A servo motor's rotor core consists of two packs of steel sheets, each 35 mm long. This sheet closes each pack where the two meet. Angles count from the shaft's keyway.

- Shaft: seat 40.06 mm, fitted with the packs at 200 °C; keyway 6 mm wide, its floor 17.5 mm from the axis. The sheet must drive the shaft through it.
- Neighbouring sheet: six pegs, 3 mm across and 0.25 mm high, on a 66 mm circle at 17.5° and every 60°. They must lock into this sheet, which must not lock to the next pack.
- Magnets: twelve arcs of 26° on a 77 mm core, centred at 2.5° and every 30°. They need locating while their glue cures.
- The second pack is the first turned over.
- The rotor should be light; its flux is nearly steady.
- Needed: 20,000 a year, beside 1.38 million of the neighbouring sheets.

The pegs decide what is special here. Six 3 mm holes go right through, so the neighbour's pegs press in while nothing stands out on the far side. The die thus separates one pack from the next, and the two packs meet flat.

Because the flux is nearly steady, 0.5 mm M400-50A is enough. It is stamped in the same die as its neighbours, with the peg punches set to pierce.

A tongue 5.9 mm wide reaches into the keyway and stops 0.3 mm above its floor. The 40 mm bore grows 0.086 mm at 200 °C, enough to slide over the 40.06 mm seat.

Small nubs, 1 mm high and 2.3 mm wide, stand between the magnets and space them for gluing. Twelve 10 mm holes lighten the sheet under the magnets' middles, where the core carries least flux round. As the magnets sit 2.5° off the keyway, turning a pack over sets the two halves 5° apart.

CAD program (build123d, mm):

```python
"""Rotor end lamination. Pierced where the others have their pegs, so that it ends a pack."""

import math
from build123d import *

def on_circle(d, *angles):
    return [(d / 2 * math.cos(math.radians(a)), d / 2 * math.sin(math.radians(a))) for a in angles]


STATOR_BORE = 86
SLOTS = 18
PUNCH_R = 0.3
POLES = 12
MAGNET_T = 3.5
AIR_GAP = 1
SKEW = 180 / math.lcm(SLOTS, POLES)  # between the two halves: half a period of the cogging, which it cancels
ROTOR_D = STATOR_BORE - 2 * AIR_GAP
CORE_D = ROTOR_D - 2 * MAGNET_T
NUB_W, NUB_H = 2.3, 1
ROTOR_SHEET = 0.5
LOCKS = 6
LOCK_D = 3
LOCK_PCD = 66
INTERLOCKS = on_circle(LOCK_PCD, *[180 / POLES + SKEW / 2 + k * 360 / LOCKS for k in range(LOCKS)])
VENTS, VENT_D, VENT_PCD = 12, 10, 57
CORE_BORE = 40
TONGUE_W = 5.9
TONGUE_R = 17.8


def rotor_outline():
    """Round, with a nub between each two magnets."""
    with BuildSketch() as sketch:
        Circle(CORE_D / 2)
        with PolarLocations(CORE_D / 2, POLES, 180 / POLES + SKEW / 2):
            RectangleRounded(2 * NUB_H, NUB_W, PUNCH_R)
    return sketch.sketch


def rotor_bore():
    with BuildSketch() as sketch:
        Circle(CORE_BORE / 2)
        with Locations((TONGUE_R, 0)):
            RectangleRounded(TONGUE_W, TONGUE_W, PUNCH_R, align=(Align.MIN, Align.CENTER), mode=Mode.SUBTRACT)
    return sketch.sketch


def rotor_sheet():
    """The poles stand half the skew off the tongue, so the rear pack is the same as the front one, turned over."""
    with BuildPart() as sheet:
        extrude(rotor_outline(), ROTOR_SHEET)
        extrude(rotor_bore(), ROTOR_SHEET, both=True, mode=Mode.SUBTRACT)
        with PolarLocations(VENT_PCD / 2, VENTS, SKEW / 2):
            Hole(VENT_D / 2)
    return sheet.part


with BuildPart() as sheet:
    add(rotor_sheet())
    with Locations(*INTERLOCKS):
        Hole(LOCK_D / 2)

result = sheet.part
```
